- Forms the soft side wall of a round pocket for a stack of 100 ± 0.5 mm wafers, separated by loose 100.5 mm discs. Fingers or tweezers must get under a wafer's edge.
- Heights are from its underside, on the centre line. The top wafer's upper face lies at 18.1 mm before the lid shuts.
- It sits in a square tray, 115.3 mm wide at height 0 and 115.9 mm at 18.5, and must stay put without adhesive.
- The lid's lip comes down around the top: 115 mm square inside, tip at 18.7 mm.
- The lid's lining stops at 20 mm; keep clear of it.
- It must cushion wafer edges in an 800 mm drop in a carton, dissipate static and shed little.
- The shop's steel-rule dies cut no more than 12 mm.
- Yearly need: 20,000.

Wafer edges need a soft, conductive wall, so this is polyethylene foam. At 19.5 mm it covers the top wafer and clears the lid's lining by 0.5 mm. That is too thick for the dies, and stacked layers would leave a seam for an edge to catch on. It is therefore routed from one block.

The outline is 116 mm square, so the tray squeezes it by 0.36 mm a side at the foot and hardly at all near the top. That holds it without glue. The pocket is cut 101.4 mm. Even if the whole squeeze reached it, 100.7 mm would remain for a 100.5 mm wafer.

A step 0.8 mm wide and 1.2 mm high runs round the top and leaves 0.3 mm beside the lip.

Two notches of 10 mm radius open the pocket on one diagonal, where there is most foam to spare. Their radius also lets a large cutter through, and 3 mm blends round their corners.

The model, in build123d:

```python
"""Pocket insert."""

from build123d import *

inner_r = 1.5
insert_w = 116  # grips the drafted walls
insert_t = 19.5  # stays clear of the lid pad
step_w = 0.8  # a step round the insert's top clears the lid's lip
step_h = 1.2
pocket_d = 101.4  # wafer pocket 100, for a SEMI M1 wafer of 100 x 0.525
notch_r = 10
notch_angle = 45
notch_blend = 3


def make_pad(size, thickness):
    with BuildPart() as pad:
        with BuildSketch():
            RectangleRounded(size, size, inner_r)
        extrude(amount=thickness)
    return pad.part


with BuildPart() as insert:
    add(make_pad(insert_w, insert_t - step_h))
    add(make_pad(insert_w - 2 * step_w, insert_t))
    with BuildSketch(Plane.XY.rotated((0, 0, notch_angle))) as pocket:
        Circle(pocket_d / 2)
        with PolarLocations(pocket_d / 2, 2):  # finger notches
            Circle(notch_r)
        fillet(pocket.vertices().filter_by(lambda corner: abs(corner.Y) > notch_blend), notch_blend)
    extrude(amount=insert_t, mode=Mode.SUBTRACT)

result = insert.part
```
